This is the foot of a floor-standing robot arm. It holds the fixed half of the turning reducer. Heights count from the floor, places from the vertical axis.

- Floor: four M20 anchors on a 450 mm square.
- Reducer: 240 mm pilot, seat at 216 mm, twelve M16 threads at 96 mm radius in three groups of four. An 8 mm pin clocks it, 110 mm behind the axis. Its old grease leaves by a 24 mm hole at 100 mm radius, 30° from the sockets' side toward the rear.
- A 70 mm cable sleeve enters from below; its 104 mm flange seats at 194 mm. The cables leave to the rear, to two sockets and a battery panel.
- A stop lever, its underside at 182 mm, swings 23° each way on a 40 mm pin 322 mm behind the axis. Two crush cups, 32 mm across and 42 mm long, meet it 64 mm from the pin and push back with 95 kN.
- Turning parts begin at 226 mm within 142 mm of the axis, and at 250 mm farther out.
- Loads: 8,400 N m tilting, 4,900 N m twisting. A run into the stop, where the turning parts push the lever about 80 mm from its pin, twists the foot by about 16,000 N m.
- Grinding dust and coolant; 400 a year.

The foot must be stiff, hollow and full of odd bosses, so it is sand cast in ductile iron and milled mainly where something seats. A 570 mm square plate stands on four corner feet that reach 6 mm below it, so the floor touches the feet alone. The pedestal is open below, and this gap, left open, would let grinding dust and coolant in to the cables and the live backs of the sockets. So a strip of closed-cell nitrile rubber, 12 mm wide and 10 mm thick, is glued under the plate from foot to foot while the part still lies upside down, and the anchors squeeze it to 6 mm. It runs inside the two floor dowels. Opposite the sockets it follows the 16 mm outer wall of the low box, and its ends turn in against the feet. A cord pressed in after bolting down would have to go 70 mm deep under the rear box. On the diagonal, one anchor holds about 8,400 / 0.636 = 13 kN. A run into the stop pushes each anchor sideways by about 16,000 / (4 × 0.318) = 12.6 kN.

A conical pedestal with walls of about 15 mm rises to a deck, 22 mm thick under the reducer. The M16 screws pass up through it. Tilting loads the worst by 4 × 8,400 / (12 × 0.192) = 14.6 kN, little for that size. Without an outlet, coolant would stand 24 mm deep in the well round the reducer, 20 mm over the lower end of the turning parts. So three of the notches in the rim, at the front and on both sides, have an 8 mm hole through the 12 mm wall behind them. It is centred at 225 mm and cuts 1 mm into the well's floor, so that no sill holds coolant back.

The rear box takes the cables through a cored duct and has a window on its end for the sockets and one on its back for the battery panel. Two solid blocks on top back the crush cups. The bay between them is milled, and the lever's pin sits in a deep boss that hangs into the box.

The part in build123d (millimetres):

```python
"""Base."""

import functools
import math
from typing import NamedTuple
from build123d import *

HERE = Location()
IN = Rot(-90, 0, 0)


def polar(r, angle):
    return r * math.cos(math.radians(angle)), r * math.sin(math.radians(angle))


def circle(r, count, first=0.0, centre=(0, 0)):
    return [(centre[0] + x, centre[1] + y) for x, y in (polar(r, first + 360 * k / count) for k in range(count))]


def corners(dx, dy, centre=(0, 0)):
    return [(centre[0] + i * dx, centre[1] + j * dy) for i, j in ((1, 1), (-1, 1), (-1, -1), (1, -1))]


def groups(r, step, count=4, first=90):
    """Three groups of screws, which pass between a reducer's three cranks."""
    return [polar(r, first + 120 * n + (k - (count - 1) / 2) * step) for n in range(3) for k in range(count)]


class Holes(NamedTuple):
    """Holes along z of 'at', from 'start' to 'end'. A tapped one is drilled three pitches deeper."""
    name: str
    at: Location
    spots: list
    start: float
    end: float
    d: float
    kind: str = "drill"  # drill, tap or ream
    head: tuple = ()  # counterbore: diameter, depth
    sink: float = 0  # countersink diameter
    fine: float = 0  # pitch, if not coarse
    broken: tuple = ()  # where along z its mouths lie open to the hand, and have their edge broken
    rim: float = 0  # chamfer round the counterbore

    @property
    def pitch(self):
        return self.fine or PITCH[self.d]

    @property
    def way(self):
        return math.copysign(1, self.end - self.start)

    @property
    def open_mouths(self):
        """Each as its z, and the way into the hole from there."""
        return [(z, self.way if abs(z - self.start) < abs(z - self.end) else -self.way) for z in self.broken]


class Seat(NamedTuple):
    """A machined stepped bore along z of 'at': it opens at 'start', and each step is (radius, floor)."""
    name: str
    at: Location
    start: float
    steps: list
    sealed: tuple = ()  # the steps that an O-ring or a lip seal enters


class Reducer(NamedTuple):
    """Two-stage cycloidal unit along its joint's axis; spans are (from, to)."""
    hub: float  # carrier radius
    carrier: tuple
    bore: list  # the carrier's inside
    body: float  # case radius, which is its pilot
    case: tuple
    rim: float
    flange: tuple
    seal: float  # middle of the O-ring groove
    ratio: float


PITCH = {3: 0.5, 4: 0.7, 5: 0.8, 6: 1, 8: 1.25, 10: 1.5, 12: 1.75, 16: 2}
CLEAR = {3: 3.4, 4: 4.5, 5: 5.5, 6: 6.6, 8: 9, 10: 11, 12: 13.5, 16: 17.5}
LEAD_IN = 0.5
DRAFT = 1.2
TIGHT = 0.005
BREAK = 0.5  # chamfer on the cut edges of the large castings that a hand meets; the small pieces are tumbled
PLUG_D = 8
PLUG_PITCH = 1
EYE_D, EYE_THREAD, EYE_SEAT = 16, 30, 36  # lifting eyes
DOWEL_D = 8
DOWEL_LENGTH = 20


def dowel(at, spot, z, way):
    return Holes("dowel", at, [spot], z, z + way * (DOWEL_LENGTH / 2 + 0.5), DOWEL_D, "ream")


def lifting_eyes(spots, start, spot_face=0, out=()):
    """For DIN 580 eye bolts, which are taken out before the robot runs."""
    return Holes("lifting eye", HERE, spots, start, start - spot_face - EYE_THREAD, EYE_D, "tap", (EYE_SEAT, spot_face) if spot_face else (), broken=(start - spot_face, *out), rim=max(spot_face - BREAK, 0))


def ports(name, at, spots, start, end, head=()):
    return Holes(name, at, spots, start, end, PLUG_D, "tap", head, fine=PLUG_PITCH)


J1_RV = Reducer(120, (216, 316), [(41, 216), (41, 283), (47.5, 283), (47.5, 285), (50 - TIGHT, 285), (50 - TIGHT, 295), (50.5, 297), (50.5, 308), (60, 308), (60, 316)], 142, (226, 316), 177, (282, 302), 309, 42)
RING_LEAD = (1.6 * math.tan(math.radians(30)), 1.6)  # the lead-in of a bore that an O-ring or a lip seal enters: width and depth
J1_CARRIER_BOLTS = groups(96, 18)
DOWEL_AT = {"J1": (0, 110), "J2": (0, 110), "J3": (0, 74), "J4": (48, 0), "J5": (46, 0), "J6": polar(34, 30), "wrist": (0, 46)}  # J1 is the turning joint, whose pin clocks the reducer on this part; the others stand elsewhere in the arm
MARK = (30, 18, 10)
MARK_BOLTS = [(8.5, 0), (-8.5, 0)]
PLATE, PLATE_CORNER, PLATE_UNDER, PLATE_TOP, PAD_TOP, FOOT = 570, 100, 6, 30, 34, 150  # a glued rubber strip closes the gap under the plate, from foot to foot
ANCHOR = 225
PEDESTAL_TOP, NOTCHES, NOTCH_WIDTH, NOTCH_FLOOR, NOTCH_R, NOTCH_FIRST = 246, 16, 34, 211, 179, 14.5
PEDESTAL = [(0, 10), (275, 10), (275, PLATE_TOP), (241, PLATE_TOP, 26), (200.5, 146, 55), (198.5, PEDESTAL_TOP), (0, PEDESTAL_TOP)]
DECK_UNDER, DECK_TOP = 194, 222
BASE_MOUTH = 226
BASE_ROOM = [(0, 0), (BASE_MOUTH, 0), (224, 36, 20), (186, 144, 40), (182, DECK_UNDER + 3, 14), (118, DECK_UNDER + 3), (115, DECK_UNDER), (0, DECK_UNDER)]
BASE_WELL = [(0, DECK_TOP), (167, DECK_TOP, 6), (169, PEDESTAL_TOP + 1), (0, PEDESTAL_TOP + 1)]
LOW_BOX_FRONT, LOW_BOX_WIDTH, LOW_BOX_TOP, BOX_WALL = -298, 258, 145, 12
BOX_WIDTH, BOX_Y, BOX_TOP, DUCT_WIDTH, DUCT_TOP = 284, (246, 354), 180, 200, 158
LEVER_Y, LEVER_Z, LEVER_WIDTH, LEVER_PIN, LEVER_EYE, LEVER_SWING = 322, 182, 28, 40, 29, 23
LEVER_TIP = 110
LEVER_SEAT = LEVER_Z - 38
LEVER_BOSS = (38, 138)
BLOCK_X, BLOCK_Y, BLOCK_TOP = (52, 100), (260, 332), 216
CUP_R = 16
CUP_LENGTH = 42
CUP_REACH = 64
CUP_SEATS = [Pos(0, LEVER_Y, LEVER_Z + 2 + CUP_R) * Rot(0, 0, side * LEVER_SWING) * Pos(side * (LEVER_WIDTH / 2 + CUP_LENGTH), -CUP_REACH) * Rot(0, 0, 90 + 90 * side) * Plane.YZ.location for side in (1, -1)]
MERLONS = [NOTCH_FIRST + (k + 0.5) * 360 / NOTCHES for k in range(NOTCHES)]
MARK_R = 197.5
BASE_MARK = Rot(0, 0, MERLONS[2]) * Pos(MARK_R, 0, PEDESTAL_TOP - MARK[1] / 2) * Plane.YZ.location
DRAIN, DRAIN_R = Rot(0, 0, MERLONS[0]) * Pos(MARK_R, 0, 207) * Plane.YZ.location, 100  # J1's old grease leaves through the deck, to a plug on a milled flat
WELL_OUTLETS = [Rot(0, 0, NOTCH_FIRST + angle) * Pos(NOTCH_R + 1, 0, DECK_TOP + 3) * Plane.YZ.location for angle in (0, 180, 270)]  # coolant leaves the well by three notches, on both sides and at the front
SOCKET_PANEL = Pos(BOX_WIDTH / 2 + 2, 300, 106) * Plane.YZ.location  # on the box's end
BATTERY_PANEL = Pos(0, BOX_Y[1] + 1, 96) * IN  # on the box's back
SOCKET_PLATE = (100, 148)
SOCKET_WINDOW = (78, 112)
BATTERY_PLATE = (150, 110)
BATTERY_WINDOW = (122, 82)
SOCKET_PLATE_BOLTS, BATTERY_PLATE_BOLTS = corners(44, 66), corners(68, 48)
CLAMP_WEB = (14, DUCT_WIDTH / 2, 254, 268)  # across half of the duct's mouth, in reach from the battery window
SLEEVE_R = 35
SLEEVE_BOLTS = circle(44, 4, 45)
BASE_SEATS = [Seat("carrier pilot", HERE, DECK_TOP, [(J1_RV.hub, J1_RV.carrier[0])]), Seat("sleeve pilot", HERE, DECK_UNDER, [(SLEEVE_R, J1_RV.carrier[0])]),
              Seat("lever pivot", Pos(0, LEVER_Y), LEVER_Z, [(LEVER_PIN / 2, LEVER_SEAT)])]
EARTH_SEAT = PLATE_TOP - 1
BASE_HOLES = [
    Holes("anchor", HERE, corners(ANCHOR, ANCHOR), PAD_TOP, -1, 24, broken=(PAD_TOP, 0)),  # M20 anchors
    Holes("floor dowel", HERE, [(268, 100), (-100, -268)], PLATE_TOP, PLATE_UNDER - 1, 8, "ream", broken=(PLATE_TOP, PLATE_UNDER)),
    Holes("carrier", HERE, J1_CARRIER_BOLTS, J1_RV.carrier[0], DECK_UNDER - 1, CLEAR[16]),
    Holes("sleeve", HERE, SLEEVE_BOLTS, DECK_UNDER, DECK_UNDER + 13, 6, "tap"),
    dowel(HERE, DOWEL_AT["J1"], J1_RV.carrier[0], -1),
    Holes("drain", HERE, [polar(DRAIN_R, MERLONS[0])], J1_RV.carrier[0], DRAIN.position.Z - 1, 8),
    Holes("drain", DRAIN, [(0, 0)], 0, DRAIN_R - MARK_R, PLUG_D - PLUG_PITCH),
    ports("J1 grease outlet", DRAIN, [(0, 0)], 0, -10),
    *[Holes("well outlet", at, [(0, 0)], 0, -20, 8) for at in WELL_OUTLETS],  # 1 mm into the well's floor, and in past the round at its edge
    Holes("knock-out", HERE, [(0, LEVER_Y)], LEVER_SEAT, LEVER_BOSS[1] - 1, 10),
    *[Holes("cup", seat, [(0, 0)], 0, -14, 8, "tap") for seat in CUP_SEATS],
    lifting_eyes(corners(255, 160), PLATE_TOP, 1, out=(0,)),  # through the feet, so that the base can be hung either way up
    Holes("zero mark", BASE_MARK, MARK_BOLTS, 0, -9, 4, "tap"),
    Holes("socket plate", SOCKET_PANEL, SOCKET_PLATE_BOLTS, 0, -10, 5, "tap"),
    Holes("battery plate", BATTERY_PANEL, BATTERY_PLATE_BOLTS, 0, -10, 5, "tap"),
    Holes("earth", HERE, [(272, 0)], PLATE_TOP, PLATE_TOP - 17, 8, "tap", head=(20, PLATE_TOP - EARTH_SEAT), rim=BREAK),  # spot-faced and left bare, for the installer's lead
    Holes("bonding", HERE, [polar(72, 150)], DECK_UNDER, DECK_UNDER + 11, 6, "tap"),  # on the deck's machined underside
    Holes("cable clamp", IN, [(25, 8 - BATTERY_PANEL.position.Z)], CLAMP_WEB[3], CLAMP_WEB[2] - 1, 8, "tap"),
]


def outline(points):
    """A sketch through (u, v) points; a third number rounds that corner."""
    turn = sum(a[0] * b[1] - b[0] * a[1] for a, b in zip(points, points[1:] + points[:1]))
    with BuildSketch() as sketch:
        Polygon(*[p[:2] for p in points[::1 if turn > 0 else -1]], align=None)
        for p in points:
            if len(p) > 2:
                fillet(sketch.vertices().sort_by_distance((p[0], p[1], 0))[0], p[2])
    return sketch.sketch


def disc(r, centre=(0, 0)):
    with BuildSketch() as sketch, Locations(centre):
        Circle(r)
    return sketch.sketch


def block(x0, x1, y0, y1, r=0):
    return outline([(x, y, r) if r else (x, y) for x, y in ((x0, y0), (x1, y0), (x1, y1), (x0, y1))])


def prism(sketch, z0, z1, edge=0, draft=0, root=0):
    """The sketch drawn out from z0 to z1, narrowing by 'draft'; 'edge' rounds the rim at z1, and 'root' that at z0."""
    with BuildPart() as part:
        extrude(sketch, abs(z1 - z0), dir=(0, 0, 1), taper=draft)
        for r, rim in ((edge, -1), (root, 0)):
            if r:
                fillet(part.edges().group_by(Axis.Z)[rim], r)
        if z1 < z0:
            mirror(about=Plane.XY, mode=Mode.REPLACE)
    return part.part.moved(Pos(0, 0, z0))


def blended(shape, other, r, where=lambda edge: True):
    """Two shapes as one, with a fillet where they meet."""
    with BuildPart() as part:
        add([shape, other])
        fillet([edge for edge in new_edges(shape, other, combined=part.part) if where(edge)], r)
    return part.part


def turned(profile):
    """A (radius, z) profile revolved about z."""
    with BuildPart() as part:
        revolve(Plane.XZ * outline(profile), Axis.Z)
    return part.part


def cut(*shapes):
    add(list(shapes), mode=Mode.SUBTRACT)


def hole_shape(h):
    r, depth = h.d / 2, abs(h.end - h.start)
    points = [(0, 0), (r, 0)]
    if h.head:
        points = [(0, 0), *[(h.head[0] / 2 + h.rim, 0)] * bool(h.rim), (h.head[0] / 2, h.rim), (h.head[0] / 2, h.head[1]), (r, h.head[1])]
    if h.sink:
        points = [(0, 0), (h.sink / 2, 0), (r, h.sink / 2 - r)]
    points.append((r, depth))
    if h.kind != "drill":
        r, depth_more = ((h.d - h.pitch) / 2, 3 * h.pitch) if h.kind == "tap" else (r - 0.1, 1)
        points += [(r, depth), (r, depth := depth + depth_more)]
    points.append((0, depth + r / math.tan(math.radians(59))))
    return turned([(u, h.start + h.way * v) for u, v in points])


def countersink(r, z, way):
    """It breaks the edge of a mouth at z, from which the hole goes along 'way'."""
    return turned([(0, z - way * BREAK), (r + 2 * BREAK, z - way * BREAK), (r - BREAK, z + way * 2 * BREAK), (0, z + way * 2 * BREAK)])


def drill(holes):
    for h in holes:
        for shape in (hole_shape(h), *[countersink(h.d / 2, *mouth) for mouth in h.open_mouths]):
            cut(*[h.at * Pos(*spot) * shape for spot in h.spots])


def edge_break(sketch, z, way):
    """What a chamfer takes from the rim of a face at z, which looks along 'way'."""
    with BuildSketch() as beside:
        offset(sketch, 2 * BREAK)
    with BuildSketch() as clear:
        offset(sketch, 3 * BREAK)
    with BuildPart() as ring:
        add(prism(clear.sketch, z - way * 3 * BREAK, z))
        cut(prism(beside.sketch, z - way * 3 * BREAK, z, draft=45))
    return ring.part


def seat_shape(seat):
    way, points, top = math.copysign(1, seat.steps[0][1] - seat.start), [(0, seat.start)], seat.start
    for k, (r, floor) in enumerate(seat.steps):
        wide, deep = RING_LEAD if k in seat.sealed else (0, 0) if k else (LEAD_IN, LEAD_IN)
        points += [(r + wide, top)] * bool(wide) + [(r, top + way * deep), (r, floor)]
        top = floor
    return seat.at * turned([*points, (0, top)])


def bore(seats):
    for seat in seats:
        cut(seat_shape(seat))


def low_box():
    half = LOW_BOX_WIDTH / 2
    with BuildPart() as box:
        add(prism(block(LOW_BOX_FRONT, -100, -half, half), PLATE_UNDER, LOW_BOX_TOP, draft=DRAFT))
        fillet(box.edges().filter_by(Axis.X).group_by(Axis.Z)[-1], 12)
    return box.part


def foot_sketch(less=0):
    near, far = PLATE / 2 - FOOT + less, PLATE / 2 - less
    return outline([(near, near, 30 - less), (far, near), (far, far, PLATE_CORNER - less), (near, far)])


def sole():
    """The machined face of a foot."""
    return foot_sketch(PLATE_UNDER * math.tan(math.radians(DRAFT)))


def base_skin():
    half = PLATE / 2
    with BuildPart() as plate:
        add(prism(block(-half, half, -half, half, PLATE_CORNER), PLATE_UNDER, PAD_TOP, draft=DRAFT))
        with BuildSketch() as between_pads:
            Rectangle(PLATE + 10, PLATE + 10)
            with PolarLocations(0, 4):
                add(block(half - PLATE_CORNER, PLATE, half - PLATE_CORNER, PLATE, 30), mode=Mode.SUBTRACT)
        cut(prism(between_pads.sketch, PAD_TOP, PLATE_TOP, draft=5))
        add(turned(PEDESTAL))
    above_plate = lambda edge: edge.bounding_box().min.Z > PLATE_TOP - 0.1
    duct = prism(block(-DUCT_WIDTH / 2, DUCT_WIDTH / 2, 100, BOX_Y[0] + 30, 10), PLATE_UNDER, DUCT_TOP, 8, DRAFT)
    box = prism(block(-BOX_WIDTH / 2, BOX_WIDTH / 2, *BOX_Y, 14), PLATE_UNDER, BOX_TOP, 10, DRAFT)
    with BuildPart() as skin:
        add(blended(blended(plate.part, low_box(), 8, above_plate), blended(box, duct, 6, lambda edge: edge.bounding_box().max.Z > PLATE_TOP), 6, lambda edge: above_plate(edge) and edge.center().Z > 2 * PLATE_TOP and edge.center().Y < BOX_Y[0] - 15))
        with PolarLocations(0, 4):
            add(prism(foot_sketch(), PLATE_UNDER, 0, draft=DRAFT))
        with PolarLocations(0, NOTCHES, NOTCH_FIRST):
            add(prism(block(NOTCH_R, NOTCH_R + 40, -NOTCH_WIDTH / 2, NOTCH_WIDTH / 2, 3), PEDESTAL_TOP + 1, NOTCH_FLOOR, draft=DRAFT), mode=Mode.SUBTRACT)
        for x0, x1 in (BLOCK_X, (-BLOCK_X[1], -BLOCK_X[0])):  # the stop lever's two blocks
            add(prism(block(x0, x1, *BLOCK_Y, 5), BOX_TOP - 10, BLOCK_TOP, 4, DRAFT))
        add(prism(block(-BLOCK_X[1] + 6, BLOCK_X[1] - 6, BLOCK_Y[0] + 1, BLOCK_Y[1] - 1), BOX_TOP - 10, LEVER_Z, 1.5, DRAFT))
        add(prism(disc(LEVER_EYE - 1, (0, LEVER_Y)), BOX_TOP - 12, LEVER_Z, draft=DRAFT))
        for panel, (w, h) in ((SOCKET_PANEL, SOCKET_PLATE), (BATTERY_PANEL, BATTERY_PLATE)):
            add(panel * prism(block(-w / 2, w / 2, -h / 2 - 8 * (panel is SOCKET_PANEL), h / 2, 6), -18, 0))
    return skin.part


def lever_bay():
    """Between the seats of the two cups, and out of the blocks at both ends."""
    side = [(CUP_SEATS[0] * Pos(x, 0)).position for x in (-CUP_REACH - 10, LEVER_TIP + 5 - CUP_REACH)]
    return outline([(p.X, p.Y) for p in side] + [(-p.X, p.Y) for p in side[::-1]])


@functools.cache
def base_room():
    with BuildPart() as room:
        add(turned(BASE_ROOM))
        add(prism(block(LOW_BOX_FRONT + BOX_WALL + 4, -100, BOX_WALL - LOW_BOX_WIDTH / 2, LOW_BOX_WIDTH / 2 - BOX_WALL, 8), 0, LOW_BOX_TOP - BOX_WALL, 5, DRAFT))
        add(prism(block(BOX_WALL - DUCT_WIDTH / 2 + 2, DUCT_WIDTH / 2 - BOX_WALL - 2, 100, BOX_Y[0] + 40, 8), PLATE_UNDER + BOX_WALL, DUCT_TOP - BOX_WALL - 2, 6, root=6))
        add(prism(block(BOX_WALL + 3 - BOX_WIDTH / 2, BOX_WIDTH / 2 - BOX_WALL - 3, BOX_Y[0] + BOX_WALL + 2, BOX_Y[1] - BOX_WALL - 3, 8), PLATE_UNDER + BOX_WALL, BOX_TOP - 20, 6, root=6))
        for panel, (w, h) in ((SOCKET_PANEL, SOCKET_WINDOW), (BATTERY_PANEL, BATTERY_WINDOW)):
            add(panel * prism(block(-w / 2, w / 2, -h / 2, h / 2, 8), -30, 1))
        half, under = LEVER_BOSS
        cut(prism(block(-half, half, LEVER_Y - half, BOX_Y[1], 8), under, BOX_TOP), prism(block(*CLAMP_WEB, 3), 0, BOX_TOP))
    return room.part


@functools.cache
def base_casting():
    with BuildPart() as casting:
        add(base_skin())
        cut(base_room(), turned(BASE_WELL))
    return casting.part


def side_flat(at):
    """A seat on a round side, open to the top."""
    return at * prism(block(-30, 30, -MARK[1] / 2 - 1, 50), 0, 5)


with BuildPart() as base:
    add(base_casting())
    cut(prism(lever_bay(), LEVER_Z, BLOCK_TOP), side_flat(BASE_MARK), side_flat(DRAIN))
    cut(prism(lever_bay(), BLOCK_TOP - BREAK, BLOCK_TOP + BREAK, draft=-45))
    with PolarLocations(0, 4):
        cut(edge_break(sole(), 0, -1))
    cut(turned([(0, 0), (BASE_MOUTH + BREAK, 0), (BASE_MOUTH - BREAK, 2 * BREAK), (0, 2 * BREAK)]))
    bore(BASE_SEATS)
    drill(BASE_HOLES)

result = base.part
```
